- Job: on a motor's shaft, drives the first gear wheel of a robot's turning joint.
- Datum: the shaft's shoulder, 25 mm across; distances run toward the shaft's end.
- Shaft: 22 mm, 55 long from the shoulder, with a 6 mm key and an M6 thread in its end. The motor's end shield lies flush with the shoulder.
- Wheel: 87 teeth, module 2, 20° pressure angle, 108 mm from the shaft's axis; its teeth lie from 34 to 54.
- Lip seal for a 48 mm shaft, from 6 to 14. It stays in the housing when the motor is lifted out with the pinion.
- The housing's bore is 52 mm.
- Up to 23 N m and 3820 rpm, both ways, in grease.
- Quantity: 300 a year.

Centre distance and wheel settle the teeth: 2 × 108 / 2 - 87 = 21. They are 24 mm wide, 2 mm more than the wheel at each end, so small errors along the shaft don't matter. At 23 N m they push with 23 / 0.021 = 1.1 kN. The small gear meets each tooth about four times as often as the wheel does, so it is case-hardened 16MnCr5.

The tips measure 46 mm and the seal land 48, so the teeth pass through the seal when the motor comes out. Between them the pinion is necked to 36 mm, below the 37 mm roots, which lets a small hob run out before the land. The land stands 5.5 mm above the roots, so a 50 mm hob takes √(25² - 19.5²) = 15.6 of the neck's 16.5 mm; a 63 mm one would take 17.8 and cut into the land. The land is ground for the lip, which runs at 9.6 m/s.

A 1 mm collar of 25 mm rests on the shaft's shoulder and keeps the land off the motor's end shield. The pinion is 56 mm long, 1 mm more than the shaft, so a washer and the M6 screw clamp it.

CAD program (CadQuery, mm):

```python
"""Turret pinion. z = 0 is its toothed end, and the shaft's shoulder lies at z = 56; the brief's distances run down from there."""

import math
import cadquery as cq

EDGE = 0.5


def polar(r, angle, x=0, y=0):
    return (x + r * math.cos(math.radians(angle)), y + r * math.sin(math.radians(angle)))


SHAFT = 22
SHOULDER = SHAFT + 3  # across the shaft's shoulder, which is flush with the pilot
HUB_GAP = 1  # between the hub of a gear and its motor's end shield
MODULE_1 = 2
TEETH_1 = 21
TEETH_HIGH = 24
NECK, NECK_TOP = 36, 40.5
HUB, HUB_TOP = 48, 56 - HUB_GAP
HIGH = 56


def keyway(d):
    """DIN 6885: the width of a hub's keyway, and its floor's distance from the axis."""
    wide, deep = {10: (3, 1.4), 12: (4, 1.8), 14: (5, 2.3), 19: (6, 2.8), 22: (6, 2.8)}[d]
    return wide, d / 2 + deep


BACKLASH_1 = 0.02


def cut_teeth(body, module, teeth, z0, z1, backlash):
    """Involute gaps of 20 degrees; a tooth stands on +x."""
    pitch = module * teeth / 2
    base, root, tip = pitch * math.cos(math.radians(20)), pitch - 1.25 * module, pitch + 1.2 * module

    def involute(r):
        a = math.acos(min(base / r, 1))
        return math.degrees(math.tan(a) - a)

    def half(r):
        return math.degrees((math.pi / 2 + backlash) * module / 2 / pitch) - involute(pitch) + involute(r)

    start = max(base, root + 0.35 * module)
    middle = (start + tip) / 2
    foot = half(start) - math.degrees(0.25 * module / root)
    gap = (
        cq.Workplane("XY", origin=(0, 0, z0))
        .moveTo(*polar(start, half(start)))
        .threePointArc(polar(middle, half(middle)), polar(tip, half(tip)))
        .lineTo(*polar(tip, -half(tip)))
        .threePointArc(polar(middle, -half(middle)), polar(start, -half(start)))
        .lineTo(*polar(root, -foot))
        .lineTo(*polar(root, foot))
        .close()
        .extrude(z1 - z0)
    )
    for k in range(teeth):
        body = body.cut(gap.rotate((0, 0, 0), (0, 0, 1), 360 * (k + 0.5) / teeth))
    return body


tip_radius = MODULE_1 * (TEETH_1 + 2) / 2
pinion = (
    cq.Workplane("XZ")
    .polyline([
        # outside, from below
        (tip_radius - EDGE, 0),
        (tip_radius, EDGE),
        (tip_radius, TEETH_HIGH - EDGE),
        (tip_radius - EDGE, TEETH_HIGH),
        (NECK / 2, TEETH_HIGH),
        (NECK / 2, NECK_TOP),
        (HUB / 2 - EDGE, NECK_TOP),
        (HUB / 2, NECK_TOP + EDGE),
        (HUB / 2, HUB_TOP - EDGE),
        (HUB / 2 - EDGE, HUB_TOP),
        (SHOULDER / 2, HUB_TOP),
        (SHOULDER / 2, HIGH - EDGE),
        (SHOULDER / 2 - EDGE, HIGH),
        # bore, from above
        (SHAFT / 2 + EDGE, HIGH),
        (SHAFT / 2, HIGH - EDGE),
        (SHAFT / 2, EDGE),
        (SHAFT / 2 + EDGE, 0),
    ])
    .close()
    .revolve(360, (0, 0, 0), (0, 1, 0))
)
pinion = cut_teeth(pinion, MODULE_1, TEETH_1, 0, TEETH_HIGH, BACKLASH_1)

wide, floor = keyway(SHAFT)
pinion = pinion.cut(cq.Workplane("XY").box(floor, wide, HIGH, centered=(False, True, False)))

result = pinion
```
